At each end of a servo motor's magnet rotor sits a ring that takes small correction weights when the rotor is balanced for 5000 rpm. It goes on a ground shaft seat of 16.03 mm, against the face of a steel core 24 mm across; the ring magnets round the core are 24.1 mm inside and 30.2 mm outside, a 19 mm shaft collar bears on the other face at the front end, and at the rear end a fixed part narrows to 28.6 mm bore 2 mm from the core. With two in every motor, 40,000 are used a year.

The ring lies at the magnets' ends, so it must not carry their flux round the air gap. Brass is non-magnetic and dense, and C260 stamps well. The blank is stamped with a small bore, which is then reamed to 16 mm for a press fit on the 16.03 mm seat.

- At 28 mm across, the ring covers most of the magnets' end faces but stays inside their 30.2 mm rim.
- It is 1.5 mm thick, which leaves 0.5 mm to the fixed part behind.
- Twelve 2 mm holes give a place for a weight every 30°. Each holds 3.14 x 1.5 = 4.7 mm³.
- The holes lie on an 11 mm radius, so they span 10 to 12 mm. They clear the collar's 9.5 mm radius, and the core's face backs nearly all of each hole.

CAD program (FreeCAD, mm):

```python
"""Balance ring."""

import math
import FreeCAD as App
import Part
from FreeCAD import Vector

CORE_BORE = 16
RING_D, RING_T, RING_HOLES, RING_HOLE_D, RING_HOLE_R = 28, 1.5, 12, 2, 11  # holes take the balancing weights


def polar(radius, angle):
    return radius * math.cos(math.radians(angle)), radius * math.sin(math.radians(angle))


def circle_of(radius, count, start=0):
    return [polar(radius, start + 360 * k / count) for k in range(count)]


RING_POCKETS = circle_of(RING_HOLE_R, RING_HOLES)

ring = Part.makeCylinder(RING_D / 2, RING_T)
ring = ring.cut(Part.makeCylinder(CORE_BORE / 2, RING_T + 2, Vector(0, 0, -1)))
for x, y in RING_POCKETS:
    ring = ring.cut(Part.makeCylinder(RING_HOLE_D / 2, RING_T + 2, Vector(x, y, -1)))

result = ring
Part.show(result)
```
